This gear turns a pressing roller's shaft and passes the drive on to a second roller. It meshes with a 70-tooth gear at 100.5 mm and a 36-tooth gear at 75 mm, both module 1.5 and 10 mm wide, level with its lower face. The shaft is 20 mm across, with a 24 mm shoulder under that face and a bearing above, which a 1 mm shim separates from the gear at 20 mm height. A 6 mm key, 16 mm long with round ends, stands 2.5 mm out of the shaft from 2 to 18 mm height. Above 17 mm the gear passes through a 36 mm hole. A clutch limits its torque to 21.9 N m. The need is 60 a year, in dusty air.

Both centre distances give the same count: 134 − 70 and 100 − 36 are 64 teeth, a 96 mm pitch circle. The rim is 10 mm wide, like its mates.

A 10 mm gear would cover only half the key, so a 32 mm hub carries the bore up to 20 mm. There the key presses with 21.9 / 0.010 = 2.19 kN on 10 × 2.5 mm of straight flank, 88 MPa. The hub also fills the space from shoulder to shim, which holds the gear along the shaft. It leaves 2 mm all round in the 36 mm hole and 3.2 mm of wall over the keyway.

The part is turned from 42CrMo4, hobbed and broached. The keyway runs right through, 2.8 mm deep, because a broach needs a way out. A 0.5 mm lead-in at the lower end clears the shaft's corner.

The part in CadQuery (millimetres):

```python
"""First gear."""

import math
import cadquery as cq


def polar(radius, angle):
    return radius * math.cos(math.radians(angle)), radius * math.sin(math.radians(angle))


LEAD_IN = 0.5
MODULE, GEAR_WIDTH, BACKLASH = 1.5, 10, 0.1
FIRST_TEETH = 64
HUB_D = 32
HUB_HEIGHT = 20


def teeth(count):
    """The outline of an involute spur gear, with a tooth on +x."""
    pitch, angle = MODULE * count / 2, math.radians(20)
    base, root, tip = pitch * math.cos(angle), pitch - 1.25 * MODULE, pitch + MODULE

    def half(r):
        roll = math.acos(min(base / r, 1))
        return math.degrees((math.pi * MODULE / 2 - BACKLASH) / (2 * pitch) + math.tan(angle) - angle - math.tan(roll) + roll)

    outline = cq.Workplane("XY").moveTo(*polar(root, -half(root)))
    for k in range(count):
        at = k * 360 / count
        rise, fall = ([polar(r, at + side * half(r)) for r in (root, pitch, tip)] for side in (-1, 1))
        if k:
            outline = outline.lineTo(*rise[0])
        outline = (
            outline.threePointArc(rise[1], rise[2])
            .threePointArc(polar(tip, at), fall[2])
            .threePointArc(fall[1], fall[0])
        )
    return outline.close()


GEAR_KEY = (6, 3.5, 2.8)
GEAR_BORE = 20

hub = cq.Workplane("XY").circle(HUB_D / 2).extrude(HUB_HEIGHT).faces(">Z").edges().chamfer(LEAD_IN)

bore = (
    cq.Workplane("XZ")
    .polyline([
        (0, 0),
        (GEAR_BORE / 2 + 0.5, 0),
        (GEAR_BORE / 2, LEAD_IN),
        (GEAR_BORE / 2, HUB_HEIGHT),
        (0, HUB_HEIGHT),
    ])
    .close()
    .revolve(360, (0, 0), (0, 1))
)

keyway = cq.Workplane("XY").box(
    GEAR_BORE / 2 + GEAR_KEY[2], GEAR_KEY[0], HUB_HEIGHT, centered=(False, True, False)
)

result = teeth(FIRST_TEETH).extrude(GEAR_WIDTH).union(hub).cut(bore).cut(keyway)
```
